The generator set's controller sits in the door of its control box. With that door open, the back of its circuit board is exposed, and the board carries 400 V measuring inputs. Design the rear cover; we build 800 sets a year, with one each.

Datum is the centre of the door's cut-out, on the rear face of the 1.5 mm sheet. The cut-out is 184 × 137 mm. The board, 176 × 128 mm, lies in it with its back level with that face, and needs 19 mm free behind it.

Four 2.9 mm tapping screws at ±100 and ±50 mm come from behind, pass through the door and hold the controller's front housing too.

Three plugs must go in and out with the cover on. Seen from the front, their openings are 70 × 18 mm at 40 left, 28 down; 40 × 18 at 2 left, 44 up; and 38 × 18 at 58 right, 46 up. Wiring passes 50 mm behind the sheet.

A folded steel cover would put earthed metal close behind a 400 V board and need a lining. I mould the cover in flame-retardant PC-ABS, which insulates by itself. Screw holes and plug windows all lie along the mould's opening direction, so the tool needs no slides, which keeps it affordable at 800 a year.

It is a shallow box, 22 mm deep with 2.5 mm walls, so 19.5 mm is left inside for the board's parts. At its mouth the inside matches the door's cut-out of 184 × 137 mm. The walls therefore stand on the sheet, 4 mm or more outside the board's edges. They lean 1.5° inside and out, to release from the mould at an even thickness.

A flange of 214 × 149 mm carries the four 3.4 mm screw holes. It is wide only at the two ends, where the screws are; along the long sides it projects 3.5 mm. The hole centres lie 5.5 mm from the box's wall, which leaves room for the screw heads.

The model, in CadQuery:

```python
"""Controller cover.

The origin is the centre of the door's cut-out, on the sheet's rear face; +Z points back, away from the sheet.
Seen from the front, +X is right and +Y is down, so the sockets' heights, given upward, change sign.
"""

import cadquery as cq

CONTROLLER = (216, 158)
SHELL_WALL = 2.5
CONTROLLER_CUTOUT = (184, 137)
CONTROLLER_FIXINGS = (100, 50)
COVER_H = 22
SHELL_FILLET = 0.8
CONTROLLER_SOCKETS = {"engine": ((-40, -28), 70), "current": ((-2, 44), 40), "voltage": ((58, 46), 38)}  # place, and width of the cover's window
SOCKET_WINDOW_H = 18
CLEARANCE = 3.4


def rounded_rect(width, height, radius):
    return cq.Sketch().rect(width, height).vertices().fillet(radius)


def shell_room(w, h, radius, depth, draft):
    return (
        cq.Workplane("XY")
        .placeSketch(rounded_rect(w, h, radius))
        .extrude(depth, taper=draft)
        .faces(">Z")
        .edges()
        .fillet(SHELL_FILLET)
    )


w, h = CONTROLLER_CUTOUT
room = shell_room(w, h, 4, COVER_H - SHELL_WALL, 1.5)

flange = (
    cq.Workplane("XY")
    .placeSketch(rounded_rect(CONTROLLER[0] - 2, h + 12, 6))
    .extrude(SHELL_WALL)
    .faces(">Z")
    .workplane()
    .rarray(2 * CONTROLLER_FIXINGS[0], 2 * CONTROLLER_FIXINGS[1], 2, 2)
    .hole(CLEARANCE)
)

cover = (
    cq.Workplane("XY")
    .placeSketch(rounded_rect(w + 2 * SHELL_WALL, h + 2 * SHELL_WALL, 4 + SHELL_WALL))
    .extrude(COVER_H, taper=1.5)
    .faces(">Z")
    .edges()
    .fillet(SHELL_FILLET + SHELL_WALL)
    .union(flange)
)

# the corner where the shell rises from the flange
x, y = w / 2 + SHELL_WALL + 1, h / 2 + SHELL_WALL + 1
cover = (
    cover.edges(cq.selectors.BoxSelector((-x, -y, SHELL_WALL - 0.1), (x, y, SHELL_WALL + 0.1)))
    .fillet(SHELL_FILLET)
    .cut(room)
)

for (x, y), width in CONTROLLER_SOCKETS.values():
    window = (
        cq.Workplane("XY", origin=(x, -y, COVER_H - SHELL_WALL))
        .placeSketch(rounded_rect(width, SOCKET_WINDOW_H, 2))
        .extrude(SHELL_WALL)
    )
    cover = cover.cut(window)

result = cover
```
